- Forearm frame of a bench demonstration hand; 10 a year.
- Datum: elbow axis along X, Z to the wrist, palm side −Y; mm.
- Elbow: cuff arms turn outside x = ±34.5 on 5 mm posts. Post heads are 9 across, 7 over flats, 1 thick, undersides at x = ±31. Cuff pegs, radius 10.5 to 15.5 and 40° wide, swing 120° from 45° below +Y.
- Wrist: 24 mm spigot, shoulder at z = 125; a 25 × 31.5 wave washer presses on z = 119. A peg (radius 13.6 to 16.2, 2 high, 18° wide) turns 90° each way from +Y.
- A 47 × 4 panel slides in from the elbow: front y = 1.6, top z = 58.
- Rear seats for 2.9 mm screws: the electronics carrier's at y = 26.5, z = 28; and the spring bracket's at y = 18.5, z = 103.5, with a 3.5 mm peg at z = 96.5 bringing 21 N toward the elbow.
- Muscles visible from the front: x ±23, up to z = 45.
- Laboratory clamp near z = 105 opens to 60.

At ten a year I don't want a mould for a tapered shell with inside lugs and slots, so it is sintered in PA12 with a 2.5 mm wall. It is about 48 mm wide where the clamp grips.

The wrist end is a 6 mm wall with a 24.5 mm bore. Its groove is 198° long: 180° of turn plus the peg's 18°. The front opens in an arch up to z = 75, wider than the view needs.

Each side runs out in a 4 mm ear. A 160° cutaway round it leaves two shoulders that stop the 40° cuff peg after 120°. A flatted pocket, 1 mm deep, keeps the post's head flush and still. Both pivot bores are reamed in line, to 5.12 to 5.15 mm, since sintered holes are not true enough for a pivot.

The panel's slots are 4.5 mm wide with a flared mouth, because it is slid in blind. The spring bracket's screw head is sunk; the carrier's, 2.4 mm high in a recess 2.1 mm deep, stands 0.3 mm proud.

CAD program (build123d, mm):

```python
"""Forearm shell."""

from math import cos, radians, sin
from build123d import *

FOREARM_L = 125
ELBOW_RANGE = 120
WRIST_RANGE = 90  # each way
SIDE_PLAY = 0.3
PILOT_D = 1.7
SPIGOT_D = 24
WRIST_PLAY = 0.5
END_WALL = 6
WRIST_STOP = (13.6, 16.2, 2, 9)  # the peg's radii, height and half angle
FOREARM_ROWS = [(-15, 33.6, 31.5), (5, 33.5, 31.3), (25, 32.7, 30.7), (45, 31.3, 29.7), (65, 29.5, 28.3), (85, 27, 26.3), (105, 23.8, 23.6), (FOREARM_L, 21.7, 21.7)]
WALL = 2.5
WINDOW = [(30.3, -14), (29.6, 10), (27.3, 30), (24, 48), (19.8, 61), (15, 69.7), (8, 74.3), (0, 75)]
PAWS = [(-5.6, 96.3, -1), (8.8, 82.4, -1), (3, 82, 1), (8, 45.5, 1)]  # x, z, front or back
PAW_TOES = [(2.2, 7.6, 5), (5.1, 4.5, 14)]  # across, up, splay
STUD_Y, STUD_Z, STUD_X = -7, 61, 31.5
SHOE_PAD = [(16, 84, 17, 20, 2.3), (21, 84, 13.3, 18, 2.8), (26, 84, 10.3, 16.4, 3.4), (30.3, 84, 9, 15.8, 4)]  # out, height, half depth, half length, fullness
SHOE_CLAWS = [(14, 79, 22, 17, 2), (21, 79, 17.3, 11.5, 2.4), (28, 79, 13.5, 8, 3.6), (35.5, 79, 12, 7, 5)]
FAIRING = [(8, 39.5, 7), (18, 39.4, 6.8), (28, 37.8, 5.6), (35, 34.9, 4), (38, 31.6, 2.5)]  # height, out, half depth
EAR_IN, EAR_OUT, EAR_R = 30, 34, 10
ARM_R = 12.8
POST_HEAD_D = 9
POST_IN = 31
POST_FLATS = 7
POST_BORE = (5.12, 5.15)
ELBOW_STOP = (10.5, 15.5, 315, 20)  # the peg's radii, place on the arm and half angle
PANEL_W, PANEL_TOP = 47, 58
PANEL_T = 4
PANEL_Y = 1.6
PANEL_BACK = PANEL_Y + PANEL_T
CARRIER_SCREW_Z = 28
CARRIER_SEAT_Y = 26.5
BRACKET_TOP = 110
BRACKET_FOOT = 93
BRACKET_SEAT_Y, BRACKET_SEAT_W, BRACKET_SCREW_Z, BRACKET_PEG_Z, BRACKET_PEG_D = 18.5, 10, 103.5, 96.5, 3.5


def polar(radius, angle):
    return radius * cos(radians(angle)), radius * sin(radians(angle))


def side(x=0):
    """Sketch plane (y, z), facing +X."""
    return Plane.YZ.offset(x)


def front(y=0):
    """Sketch plane (x, z), facing -Y."""
    return Plane.XZ.offset(-y)


def level(z=0):
    return Plane.XY.offset(z)


def disc(plane, diameter, at=(0, 0)):
    with BuildSketch(plane) as sketch:
        with Locations(at):
            Circle(diameter / 2)
    return sketch.sketch


def outline(plane, corners, grow=0):
    """A polygon of corners (u, v) or (u, v, radius)."""
    with BuildSketch(plane) as sketch:
        points = [c[:2] for c in corners]
        area = sum(a[0] * b[1] - a[1] * b[0] for a, b in zip(points, points[1:] + points[:1]))
        Polygon(*(points if area > 0 else points[::-1]), align=None)
        for u, v, *radius in corners:
            if radius:
                fillet(sketch.vertices().sort_by_distance((u, v, 0))[0], radius[0])
        if grow:
            offset(amount=grow)
    return sketch.sketch


def sector(plane, inner, outer, start, end):
    with BuildSketch(plane) as sketch:
        with BuildLine():
            for radius in (inner, outer):
                CenterArc((0, 0), radius, start, end - start)
            for angle in (start, end):
                Line(polar(inner, angle), polar(outer, angle))
        make_face()
    face = sketch.sketch.face()
    return face if face.normal_at().dot(plane.z_dir) > 0 else -face


def oval_points(half_u, half_v, fullness, middle=(0, 0), count=24):
    """Points round a section: fullness 2 is an ellipse, 6 nearly square."""
    ways = [polar(1, 90 + 360 * i / count) for i in range(count)]
    reach = [(abs(u) ** fullness + abs(v) ** fullness) ** (-1 / fullness) for u, v in ways]
    return [(middle[0] + half_u * u * r, middle[1] + half_v * v * r) for (u, v), r in zip(ways, reach)]


def section(plane, points):
    edge = Edge.make_spline([Vector(p) for p in points], periodic=True, parameters=list(range(len(points) + 1)))
    return plane * Face(Wire([edge]))


SHELL_SCREWS = [(CARRIER_SEAT_Y + 2, CARRIER_SCREW_Z), (BRACKET_SEAT_Y + 2, BRACKET_SCREW_Z)]


def paw(plane, at):
    """A vent of one pad and four toes."""
    with BuildSketch(plane.shift_origin(plane.from_local_coords(at))) as sketch:
        half = [(1.5, 3.4), (2.5, 1.3), (4.5, 0.2), (5, -1.7), (3.3, -2.9)]
        with BuildLine():
            Spline((0, -1.9), *half[::-1], (0, 4.1), *[(-u, v) for u, v in half], periodic=True)
        make_face()
        for u, v, splay in PAW_TOES:
            for hand in (1, -1):
                with Locations((hand * u, v)):
                    Ellipse(1.25, 2.5, rotation=-hand * splay)
    return sketch.sketch


def forearm_body(inset=0):
    with BuildPart() as body:
        loft([section(level(z), oval_points(width - inset, depth - inset, 2)) for z, width, depth in FOREARM_ROWS])
        if inset:
            split(bisect_by=level(FOREARM_L - END_WALL), keep=Keep.BOTTOM)
            # Lugs for the panel's upper corners, and the seats of carrier and spring bracket
            for hand in (1, -1):
                with Locations((hand * (PANEL_W / 2 + 3.5), PANEL_Y + PANEL_T / 2, PANEL_TOP - 1)):
                    Box(10, PANEL_T + 4.4, 8, mode=Mode.SUBTRACT)
            extrude(disc(front(CARRIER_SEAT_Y), 10, (0, CARRIER_SCREW_Z)), -8, mode=Mode.SUBTRACT)
            with Locations((0, BRACKET_SEAT_Y, BRACKET_FOOT)):
                Box(BRACKET_SEAT_W, 8, BRACKET_TOP - BRACKET_FOOT, align=(Align.CENTER, Align.MIN, Align.MIN), mode=Mode.SUBTRACT)
        else:
            fillet(body.edges().sort_by(Axis.Z)[-1], 1.5)
    return body.part


with BuildPart() as shell:
    add(forearm_body())
    # Shoe on the thumb side: a pad between two undercut claws
    loft([section(side(-x), oval_points(depth, length, fullness, (0, z))) for x, z, depth, length, fullness in SHOE_CLAWS])
    pad, claw = SHOE_PAD[-1][0], SHOE_CLAWS[-1][0]
    way = [(0.8 - pad, 9.2), (-pad - 2.4, 9.2), (-pad - 3.4, 7), (-claw - 1, 7)]
    extrude(outline(level(68), way + [(x, -y) for x, y in way[::-1]]), 25, mode=Mode.SUBTRACT)
    loft([section(side(-x), oval_points(depth, length, fullness, (0, z))) for x, z, depth, length, fullness in SHOE_PAD])
    # Fairing above the thumb-side hinge
    loft([section(level(z), oval_points((out - 28) / 2, depth, 3, (-(out + 28) / 2, 0))) for z, out, depth in FAIRING])
    extrude(disc(side(0.2 - EAR_OUT), 2 * ARM_R + 1.2), -10, mode=Mode.SUBTRACT)
    for hand in (1, -1):
        loft([disc(side(hand * x), d, (STUD_Y, STUD_Z)) for x, d in ((STUD_X - 4.5, 7), (STUD_X - 1.5, 4.8), (STUD_X, 3.2))])
        extrude(disc(side(hand * STUD_X), PILOT_D, (STUD_Y, STUD_Z)), 2.5, both=True, mode=Mode.SUBTRACT)
    add(forearm_body(WALL), mode=Mode.SUBTRACT)
    # Window
    with BuildSketch(front(-7.5)):
        with BuildLine():
            arch = Spline(*WINDOW, *[(-x, z) for x, z in WINDOW[-2::-1]])
            Line(arch @ 1, arch @ 0)
        make_face()
    extrude(amount=40, dir=(0, -1, 0), mode=Mode.SUBTRACT)
    # The wall runs out in two ears
    with BuildSketch(side()):
        with BuildLine():
            Spline((0.5 - EAR_R, 0), (-9.2, 14), (-11.3, 27), (-17, 46), (-36, 75))
            Polyline((-36, 75), (-36, -20), (36, -20), (36, 23.5))
            Spline((36, 23.5), (20, 15.5), (13, 7.5), (EAR_R - 0.5, 0))
            Line((EAR_R - 0.5, 0), (0.5 - EAR_R, 0))
        make_face()
    extrude(amount=45, both=True, mode=Mode.SUBTRACT)
    # Each ear has two stop shoulders, and a pocket that keeps the post's head flush and still
    _, outer, angle, half = ELBOW_STOP
    for hand in (1, -1):
        extrude(disc(side(hand * EAR_IN), 2 * outer), hand * (EAR_OUT - EAR_IN))
        extrude(sector(side(hand * EAR_IN), EAR_R, outer + 1, angle - ELBOW_RANGE - half, angle + half), hand * 5, mode=Mode.SUBTRACT)
        with BuildSketch(side(hand * POST_IN)):
            Circle(POST_HEAD_D / 2 + SIDE_PLAY)
            Rectangle(POST_FLATS + 2 * SIDE_PLAY, 2 * POST_HEAD_D, mode=Mode.INTERSECT)
        extrude(amount=-hand * 3, mode=Mode.SUBTRACT)
    extrude(disc(side(), POST_BORE[0]), 45, both=True, mode=Mode.SUBTRACT)
    for x, z, way in PAWS:
        extrude(paw(front(way * 12), (x, z)), 25, dir=(0, way, 0), mode=Mode.SUBTRACT)
    # Slots for the panel, with a lead-in
    near, far = PANEL_Y - 0.25, PANEL_BACK + 0.25
    slot = [(near - 1, PANEL_TOP - 5.5), (far + 1, PANEL_TOP - 5.5), (far, PANEL_TOP - 4), (far, PANEL_TOP + 0.4), (near, PANEL_TOP + 0.4), (near, PANEL_TOP - 4)]
    extrude(outline(side(), slot), PANEL_W / 2 + 0.25, both=True, mode=Mode.SUBTRACT)
    # Recessed screws of carrier and spring bracket, and the hole for the bracket's peg
    for y, z in SHELL_SCREWS:
        extrude(disc(front(), 3.3, (0, z)), -40, mode=Mode.SUBTRACT)
        extrude(disc(front(y), 6.2, (0, z)), -10, mode=Mode.SUBTRACT)
    extrude(disc(front(BRACKET_SEAT_Y), BRACKET_PEG_D + 0.5, (0, BRACKET_PEG_Z)), -2.5, mode=Mode.SUBTRACT)
    # Wrist bearing and the groove that limits its turn
    with Locations((0, 0, FOREARM_L)):
        CounterSinkHole((SPIGOT_D + WRIST_PLAY) / 2, (SPIGOT_D + WRIST_PLAY) / 2 + 0.3, END_WALL + 1, 90)
    inner, outer, height, half = WRIST_STOP
    swing = WRIST_RANGE + half
    extrude(sector(level(FOREARM_L), inner - SIDE_PLAY, outer + SIDE_PLAY, 90 - swing, 90 + swing), -height - 0.5, mode=Mode.SUBTRACT)

result = shell.part
```
